The last wheel of a steering servo turns the output shaft and carries the peg that ends its travel. Sizes in mm; height 0 is the wheel's upper face, against a collar.

- Driving pinion: hardened steel, 12 teeth, module 0.7, 20°, profile shift +0.4, 16.1 away, height -5.1 to 0.4.
- Needed ratio: about 2.8:1.
- Shaft: brass, straight spline of 15 teeth, 8 over tips and 7 at the roots, with one flat 3.6 from the axis. The wheel must fit at one angle only.
- Peg: hardened, 3 across, held at 8.1 radius in line with the flat, hanging down. It takes 430 N.
- Room: 12.5 radius; fixed stops begin at height -6.4.
- 3.5 N m at stall; end play 0.3; keep it light.
- 20,000 a year.

Centre distance and ratio give 34 teeth, with -0.4 shift to match the pinion. The tips reach 12.32 mm, just inside the room. The tooth load is 3.5 / 0.0119 = 294 N, and the flanks see about 1,440 MPa, so the wheel is 16MnCr5, hobbed and then case-hardened.

It is 5.4 mm thick: 0.3 more than the pinion covers, so the wheel's own end play costs no face width. The broached hole is 0.08 mm tight on the spline. The hard wheel sizes the soft brass as it goes on, and this takes out the play. The hole's own flat fixes the angle, and with it the peg's place.

The peg's hole is 2.98 mm, a press fit, with 1.15 mm of steel between it and the tooth roots. Six holes of 3.8 mm at 7.4 mm radius fill the other six of seven places and save about 3 g.

The model, in CadQuery:

```python
"""Output wheel. The origin lies on its lower face, so the brief's height 0 is z = 5.4 here."""

import math
import cadquery as cq

MESH_4 = (0.7, 12, 34)
SHIFT, PRESSURE_ANGLE = 0.4, 20  # pinions +, wheels -
BACKLASH = 0.014  # off each gear
PRESS = 0.02
SPLINE_PRESS = 0.08
EDGE = 0.15
OUT_FACE = 5.4
LIGHTENING_D, LIGHTENING_R, LIGHTENING_HOLES = 3.8, 7.4, 6  # in the wheel's web
KEY_FLAT = 3.6
SPLINE_RELIEF = 0.16
SPLINE_D, SPLINE_ROOT, SPLINE_TEETH = 8, 7, 15  # 8 mm, 15-tooth large-scale servo spline
SPLINE_MODULE, SPLINE_ANGLE = 0.5, 30  # flanks as ISO 4156: tooth and groove are equally wide on the pitch circle
PEG_D = 3
PEG_R = 8.1
PEG_HOLE = PEG_D - PRESS


def polar(r, angle, x=0):
    return (x + r * math.cos(math.radians(angle)), r * math.sin(math.radians(angle)))


class Gear:
    """An involute spur gear with a tooth on +x."""

    def __init__(self, module, teeth, shift, backlash=BACKLASH):
        self.module, self.teeth, self.shift, self.backlash = module, teeth, shift, backlash
        self.pitch = module * teeth / 2
        self.base = self.pitch * math.cos(math.radians(PRESSURE_ANGLE))
        self.tip = self.pitch + module * (1 + shift)
        self.root = self.pitch - module * (1.25 - shift)

    def half(self, r):
        """Half the angle that a tooth spans at radius r."""
        pressure, there = math.radians(PRESSURE_ANGLE), math.acos(min(1, self.base / r))
        thickness = self.module * (math.pi / 2 + 2 * self.shift * math.tan(pressure)) - self.backlash
        return math.degrees(thickness / (2 * self.pitch) + math.tan(pressure) - pressure - math.tan(there) + there)

    def sketch(self):
        foot, top, step = max(self.base, self.root + 0.35 * self.module), self.tip + 0.05 * self.module, 360 / self.teeth
        middle = (foot + top) / 2
        plan = cq.Workplane("XY").moveTo(*polar(foot, -self.half(foot)))
        for a in (k * step for k in range(self.teeth)):
            plan = (
                plan.threePointArc(polar(middle, a - self.half(middle)), polar(top, a - self.half(top)))
                .lineTo(*polar(top, a + self.half(top)))
                .threePointArc(polar(middle, a + self.half(middle)), polar(foot, a + self.half(foot)))
                .threePointArc(polar(self.root, a + step / 2), polar(foot, a + step - self.half(foot)))
            )
        return plan.close()


OUTPUT_WHEEL = Gear(MESH_4[0], MESH_4[2], -SHIFT)


def spline(grow=0, tip_d=SPLINE_D, root_d=SPLINE_ROOT):
    """The straight-flanked serration, moved outward by grow."""
    pitch_r, lean = SPLINE_MODULE * SPLINE_TEETH / 2, math.tan(math.radians(SPLINE_ANGLE))
    flank = [(r, 90 / SPLINE_TEETH - math.degrees((r - pitch_r) * lean / r)) for r in (root_d / 2, tip_d / 2)]
    tooth = [(r, -a) for r, a in flank] + flank[::-1]
    points = [polar(r + grow, k * 360 / SPLINE_TEETH + a) for k in range(SPLINE_TEETH) for r, a in tooth]
    return cq.Workplane("XY").polyline(points).close()


def spur_gear(gear, length):
    blank = cq.Workplane("XY").circle(gear.tip).extrude(length).edges("%CIRCLE").chamfer(EDGE)
    return blank.intersect(gear.sketch().extrude(length))


def keyed_spline(length):
    """The wheel's hole. Its flat faces the peg, so the wheel goes on one way only, whichever face is up."""
    beyond_flat = cq.Workplane("YZ", origin=(KEY_FLAT, 0, 0)).rect(2 * SPLINE_D, 2 * SPLINE_D).extrude(SPLINE_D)
    return (
        spline(-SPLINE_PRESS / 2, root_d=SPLINE_ROOT + SPLINE_RELIEF)  # the relief keeps the hole's teeth clear of the shaft's spline roots
        .extrude(length)
        .cut(beyond_flat)
    )


LIGHTENING = [polar(LIGHTENING_R, 360 * (k + 1) / (LIGHTENING_HOLES + 1)) for k in range(LIGHTENING_HOLES)]  # the peg takes the last place

result = (
    spur_gear(OUTPUT_WHEEL, OUT_FACE)
    .cut(keyed_spline(OUT_FACE))
    .cut(cq.Workplane("XY").center(PEG_R, 0).circle(PEG_HOLE / 2).extrude(OUT_FACE))
    .cut(cq.Workplane("XY").pushPoints(LIGHTENING).circle(LIGHTENING_D / 2).extrude(OUT_FACE))
)
```
